A satellite steers by spinning wheels, each in a round case that must stand at an angle on a flat panel. This piece holds one case. Distances count from the panel's rear edge, heights from its inner face.
- The centre of the case's mounting face is at 238 mm and 43 mm high. Its axis leans 23 degrees toward the rear edge.
- The case has four M4 threads there, 34 mm apart along the slope and 56 mm across it. Its foot is 80 mm wide and 37 mm high, and above that it widens to 280 mm.
- M5 screws come through the panel at 122 and 312 mm, 32 mm either side of the middle, and reach 5 mm past the inner face.
- Case with wheel: 3.5 kg, centre 55 mm above its face. Launch gives 10 g and 6 g at right angles.
- The wheel is exchanged together with this piece. Four a year.

I need a sloping seat with a foot at each end. One strip bent to a bridge gives all three: a rear foot, a 23 degree ramp, an upright leg and a front foot. Milling the wedge from solid would turn most of the block into chips.

The launch load is 3.5 x 115 = 400 N. Its moment above the seat is 22 N m, and 400 N between the outer screws adds about 18. Taken by a single section through two screw holes, 91 x 5 mm, that is 40,000 / 379 = 106 MPa, well under the 193 MPa yield of 5052-H32. I choose that alloy because it takes the 6 mm inner bends, at which 6061-T6 would be likely to crack.

The M5 screws come from outside the panel, so the feet are tapped through their full 5 mm. The ramp has clearance holes, and the wheel is screwed on from below before the bracket goes on the panel. Both then come off together.

CAD program (CadQuery, mm):

```python
"""Wheel bracket."""

import math
import cadquery as cq

WHEEL_H = 78
WHEEL_TILT = 23
WHEEL_FACE = (208, 115)
WHEEL_SCREW_SPAN = (34, 56)
BRACKET_T, BRACKET_W, BRACKET_SCREWS = 5, 100, [(x, y) for x in (122, 312) for y in (-32, 32)]


def sin(a):
    return math.sin(math.radians(a))


def cos(a):
    return math.cos(math.radians(a))


def tan(a):
    return math.tan(math.radians(a))


def toward(a, b, distance):
    """The point at a distance from a on the way to b."""
    k = distance / math.dist(a, b)
    return (a[0] + k * (b[0] - a[0]), a[1] + k * (b[1] - a[1]))


def cornered(points, turns, radius):
    """A polyline in XZ with rounded corners as a path; turns are the angles at its corners."""
    path = cq.Workplane("XZ").moveTo(*points[0])
    for before, corner, after, turn in zip(points, points[1:], points[2:], turns):
        cut = radius * tan(turn / 2)
        path = path.lineTo(*toward(corner, before, cut)).tangentArcPoint(toward(corner, after, cut), relative=False)
    return path.lineTo(*points[-1]).wire()


def on_slope(s):
    """A point (x, z) on the middle of the sloping sheet, at s from the wheel's seat."""
    return (
        WHEEL_SEAT[0] + s * cos(WHEEL_TILT) + BRACKET_T / 2 * sin(WHEEL_TILT),
        WHEEL_SEAT[1] + s * sin(WHEEL_TILT) - BRACKET_T / 2 * cos(WHEEL_TILT),
    )


CLEAR = {3: 3.4, 4: 4.5, 5: 5.5, 6: 6.6, 6.35: 7.1, 8: 9, 10: 11, 12: 13.5, 16: 17.5}
WHEEL_SEAT = (WHEEL_FACE[0] + WHEEL_H * sin(WHEEL_TILT), WHEEL_FACE[1] - WHEEL_H * cos(WHEEL_TILT))
BRACKET_POINTS = [
    (BRACKET_SCREWS[0][0] - 14, BRACKET_T / 2),
    on_slope((BRACKET_T / 2 - on_slope(0)[1]) / sin(WHEEL_TILT)),
    on_slope(52),
    (on_slope(52)[0], BRACKET_T / 2),
    (BRACKET_SCREWS[-1][0] + 14, BRACKET_T / 2),
]
BRACKET_PATH = cornered(BRACKET_POINTS, (WHEEL_TILT, 90 + WHEEL_TILT, 90), 1.75 * BRACKET_T)
WHEEL_ON_PANEL = cq.Plane(
    origin=(WHEEL_SEAT[0], 0, WHEEL_SEAT[1]),
    xDir=(cos(WHEEL_TILT), 0, sin(WHEEL_TILT)),
    normal=(-sin(WHEEL_TILT), 0, cos(WHEEL_TILT)),
)

bracket = (
    cq.Workplane("YZ", origin=(BRACKET_POINTS[0][0], 0, BRACKET_POINTS[0][1]))
    .rect(BRACKET_W, BRACKET_T)
    .sweep(BRACKET_PATH)
)

wheel_holes = (
    cq.Workplane(WHEEL_ON_PANEL)
    .rarray(*WHEEL_SCREW_SPAN, 2, 2)
    .circle(CLEAR[4] / 2)
    .extrude(-BRACKET_T)
)

# tapped holes, M5
bracket_holes = cq.Workplane("XY").pushPoints(BRACKET_SCREWS).circle(5 / 2).extrude(BRACKET_T)

result = bracket.cut(wheel_holes).cut(bracket_holes)
```
